- Backbone of one jaw of a bag gripper: it carries the row of fingers that reach under the bag.
- Ends: two steel swing arms, 20 mm thick, whose inner faces are 620 mm apart.
- Fingers: eight round steel rods, 12 mm in diameter, at 80 mm pitch about the middle. They hang straight down and then bend 145 mm inward. They mustn't drop or turn, and a bent one is changed on site.
- Inner face: a thin guide plate, 560 mm long, that centres the bag.
- Load: 875 N shared by the fingers, at worst at their tips.
- It swings with every bag, and its mass counts as payload.
- Dust and knocks.
- 2,000 a year.

Between the swing arms this is a beam that also gets twisted. 875 N spread over 620 mm bends it with 68 N m. A flat bar of 25 × 50 mm stands on edge; where a finger's hole leaves 12.9 mm of its width, the stress is 13 MPa. It sags by about 0.15 mm, so the finger row stays straight. Aluminium is ample and keeps the payload free.

The fingers pass through 12.1 mm holes over the full 50 mm height, which guides them well and leaves 6.4 mm of wall on each side. A cross hole at mid-height takes an M5 screw from outside into each rod. It stops both falling and turning, and one screw frees one finger.

With all load at the tips, each end must hold 63 N m of twist. Two M10 threads 32 mm apart take it with 2 kN each. Three M6 threads on the inner face hold the guide plate. Sawn bar, drilled in a jig and powder coated, needs no other machining. The finger holes and all threads are plugged for coating: powder lies at least 0.06 mm thick on each wall, and the rods have only 0.1 mm of play in all.

CAD program (CadQuery, mm):

```python
"""Finger bar."""

import cadquery as cq

PITCH = {3: 0.5, 4: 0.7, 5: 0.8, 6: 1, 8: 1.25, 10: 1.5, 12: 1.75, 16: 2, 20: 2.5, 24: 3}
CLEAR = {3: 3.4, 4: 4.5, 5: 5.5, 6: 6.6, 8: 9, 10: 11, 12: 13.5, 16: 17.5, 20: 22, 24: 25}
JAW_SPAN = 620
BAR = (25, 50)
BAR_SCREWS = (-16, 16)
FINGERS = 8
FINGER_PITCH = 80
FINGER_D = 12
FINGER_YS = [FINGER_PITCH * (k - (FINGERS - 1) / 2) for k in range(FINGERS)]
CENTRING_SCREWS = (-240, 0, 240)


def tapped_holes(plane, points, d, depth):
    """Cutters for tapped holes with their pilot drillings, running along the plane's normal."""
    pilot = round(d - PITCH[d], 1)
    pilot_depth = depth + 2 * PITCH[d]
    profile = [
        (0, 0),
        (d / 2, 0),
        (d / 2, depth),
        (pilot / 2, depth),
        (pilot / 2, pilot_depth),
        (0, pilot_depth + 0.3 * pilot),
    ]
    bit = cq.Workplane("XZ").polyline(profile).close().revolve(360, (0, 0), (0, 1)).val()
    return cq.Workplane(plane).pushPoints(points).eachpoint(lambda loc: bit.moved(loc), True)


bar = (
    cq.Workplane("XY")
    .box(BAR[0], JAW_SPAN, BAR[1])
    .faces(">Z")
    .workplane(origin=(0, 0, 0))
    .pushPoints([(0, y) for y in FINGER_YS])
    .hole(FINGER_D + 0.1)
    .faces(">X")
    .workplane(origin=(0, 0, 0))
    .pushPoints([(y, 0) for y in FINGER_YS])
    .hole(CLEAR[5], 9)
)

back = cq.Plane(origin=(-BAR[0] / 2, 0, 0), xDir=(0, 1, 0), normal=(1, 0, 0))
bar = bar.cut(tapped_holes(back, [(y, 0) for y in CENTRING_SCREWS], 6, 13))

for s in (-1, 1):
    end = cq.Plane(origin=(0, s * JAW_SPAN / 2, 0), xDir=(1, 0, 0), normal=(0, -s, 0))
    bar = bar.cut(tapped_holes(end, [(0, z) for z in BAR_SCREWS], 10, 17.5))

result = bar
```
